This panel closes the front of a ventilated electrical cabinet; the same panel closes the rear. Warm air must leave above it, under the lid. Sizes run from the middle of the panel's foot, on its inner face.

- Side walls are 762 mm apart outside. Their front edges fold inward, leaving 678 mm between the folds.
- M6 weld nuts: at x = ±364, heights 18, 357 and 696; one more at x = 0, height 18. Screw heads are 14 mm across.
- The lid's skirt ends at height 824, level with the panel's outer face.
- A guard's sill lies at height 709, ending 3 mm behind the panel; the guard's face is 83.5 mm behind it.
- Leave at least 0.03 m² for air. Drips must run outward.
- One person removes and refits it with a hand tool.
- Indoor use, air up to 90 °C at the outlet.
- 4,000 a year; no large press tools.

The panel has to shut the front, guide air out and hang by itself while one person starts the screws. It is 1.5 mm DC01 sheet, punched on a turret, bent once and powder-coated, so it needs no tool of its own.

The flat part is 756 x 714 mm. Above it, a lip 676 mm wide passes between the folds with 1 mm to spare each side. The lip is 83 mm long and leans 30° inward, so water on it runs out over the panel. The gap from its tip to the lid is about 55 mm: 676 × 55 = 0.037 m².

The three lowest screw slots are open at the bottom. The panel, about 7 kg, drops onto those screws and rests there. The other four are closed slots of 8 x 13 mm, giving an M6 screw 3.5 mm of play up and down and 1 mm sideways. The flat part's four outer corners are rounded at 2 mm. So are the lip's two upper corners: hands meet them as the panel is carried, and square corners of 1.5 mm sheet could cut.

The part in build123d (millimetres):

```python
"""Cover panel. Front and rear. The lip leans into the air outlet and sheds drips outward; the origin is at the foot of the inner face."""

from math import cos, radians, sin
from build123d import *

SIDES = (-1, 1)
STANDING = (Align.CENTER, Align.CENTER, Align.MIN)
SKIN = 1.5
COVER_W, COVER_H, COVER_CORNER = 756, 714, 2
LIP_W, LIP_L, LIP_LEAN = 676, 83, 30
LIP_KNEE = 1  # its bend lies above the panel's shoulders
SCREW_X, SCREW_LOW, SCREW_STEP = 364, 18, 339
SCREW_ROWS = [SCREW_LOW + row * SCREW_STEP for row in range(3)]
SLOT_W, SLOT_L = 8, 13
SLOTTED = [(x, SCREW_LOW) for x in (-SCREW_X, 0, SCREW_X)]
HOLED = [(sx * SCREW_X, z) for z in SCREW_ROWS[1:] for sx in SIDES]


def bent(plane, middle, thickness, radius=None):
    """The section of a strip that is bent along its middle line."""
    with BuildSketch(plane) as section:
        with BuildLine():
            FilletPolyline(*middle, radius=(radius or thickness) + thickness / 2)
        trace(line_width=thickness)
    return section.sketch


def outermost(edges, axis):
    groups = edges.group_by(axis)
    return groups[0] + groups[-1]


knee = Vector(-SKIN / 2, COVER_H + LIP_KNEE)
tip = knee + Vector(sin(radians(LIP_LEAN)), cos(radians(LIP_LEAN))) * LIP_L
with BuildPart() as panel:
    extrude(bent(Plane.YZ, [(knee.X, 0), knee, tip], SKIN), COVER_W / 2, both=True)
    with Locations((0, 0, COVER_H)), GridLocations(COVER_W, 0, 2, 1):  # shoulders, so that the lip passes between the side panels' folds
        Box(COVER_W - LIP_W, LIP_L, LIP_L, align=STANDING, mode=Mode.SUBTRACT)
    fillet(outermost(panel.edges().filter_by(Axis.Y), Axis.X), COVER_CORNER)
    fillet(outermost(panel.faces().sort_by(Axis.Z)[-1].edges(), Axis.X), COVER_CORNER)  # the lip's upper corners, which hands meet
    with BuildSketch(Plane.XZ):
        with Locations(*HOLED):
            SlotOverall(SLOT_L, SLOT_W, rotation=90)
        with Locations(*[(x, 0) for x, _ in SLOTTED]):  # open below: the panel hangs on these screws while the others are started
            SlotCenterToCenter(2 * SCREW_LOW, SLOT_W, rotation=90)
    extrude(amount=SKIN, mode=Mode.SUBTRACT)

result = panel.part
```
